An oil damper slows a cabinet's front lid as it folds down, and this small bracket ties the damper to the lid. One a robot, 150 a year.

The lid is 2 mm sheet of aluminium 5052, painted after the bracket is on. Its front must show no sign of the joint.

Measure from the lid's inner face. The damper's pivot axis lies 15 mm behind it and runs along the lid's width. The pivot is a 6 mm shoulder screw with an M5 thread, put in from the right. Its shoulder bears on a washer, 10 mm across and 1 mm thick, which seats on a plane 9.5 mm to the left of the damper's middle. The damper's eye is 12 mm across. Seen from the lid, the damper swings from 28 degrees above square to 64 degrees below it.

To the left, a wall stands 21.8 mm from the seating plane; the right is free.

The pull is greatest with the lid nearly flat: 12 N of lid x 108 mm / 29 mm of lever = 45 N.

The bracket has to offer a thread that runs along the lid's width and leave the lid's front unmarked. An angle of 2 mm sheet does this with one bend. It is 5052 like the lid, so the two can be spot-welded and then painted together. Spot welds dent the sheet and paint does not hide it, so a broad flat electrode goes against the lid's front, and the faint print that it leaves is sanded flush before painting.

The foot is a plain flat, 30 x 40 mm, which gives the welds room. It points to the right, under the damper, and the eye still clears it by 7 mm. The upright stands 26 mm off the lid and only 2 mm thick on the side where the wall is.

Two millimetres is too thin for a good M5 thread, so the upright has a 6.4 mm hole for a clinch nut, 15 mm from the lid, with 11 mm from its centre to the free edge. The washer spans this hole, which the screw's 6 mm shoulder would otherwise enter without clamping the sheet.

The damper pulls 10.5 mm beside the middle of the upright. Even if all 45 N acted square to the lid, the bend would see 45 x 10.5 / (40 x 2² / 6) = 18 MPa.

The part in build123d (millimetres):

```python
"""Lid bracket.

x runs to the right, y to the back and z up. y = 0 is the lid's front, so its inner face is y = 2.
The pivot's washer seats on x = 0, and the pivot's axis is at z = 0.
"""

from build123d import *

RIGHT = (1, 0, 0)
BACK = (0, 1, 0)
CUT = Mode.SUBTRACT
UNDER = (Align.CENTER, Align.CENTER, Align.MAX)
CLINCH = {3: 4.2, 4: 5.4, 5: 6.4}  # holes for self-clinching nuts
T, BEND = 2, 4  # sheet thickness and outside bend radius
PLATE = 8
DAMPER_ENDS = [(17, 107), (165, 185)]  # y and height of the damper's pivots, on the lid and in the cabinet; only the first y is used here


def seat(point, way, across=None):
    """A place whose z axis points along way."""
    return Plane(point, x_dir=across, z_dir=way).location


def sideways(x, points, way=RIGHT):
    return [seat((x, y, z), way) for y, z in points]


def drill(places, d, depth=PLATE):
    with Locations(*places):
        Cylinder(d / 2, depth, align=UNDER, mode=CUT)


def block(xs, ys, zs, mode=Mode.ADD):
    with Locations((sum(xs) / 2, sum(ys) / 2, sum(zs) / 2)):
        Box(*[abs(b - a) for a, b in (xs, ys, zs)], mode=mode)


def flange(start, end, inward, way, height, t=T):
    """A square bend of inside radius t and its flange, along the outside corner from start to end."""
    with BuildPart() as p:
        with BuildSketch(Plane(start, x_dir=inward, z_dir=Vector(inward).cross(Vector(way)))):
            with Locations((2 * t, 2 * t)):
                Circle(2 * t)
                Circle(t, mode=CUT)
            Rectangle(2 * t, 2 * t, align=Align.MIN, mode=Mode.INTERSECT)
            with Locations((0, 2 * t)):
                Rectangle(t, height - 2 * t, align=Align.MIN)
        run = Vector(end) - Vector(start)
        extrude(amount=run.length, dir=run.normalized())
    return p.part


with BuildPart() as p:
    block((BEND - T, 32), (T, 2 * T), (-20, 20))
    add(flange((-T, T, -20), (-T, T, 20), RIGHT, BACK, 26))
    drill(sideways(0, [(DAMPER_ENDS[0][0], 0)]), CLINCH[5])

result = p.part
```
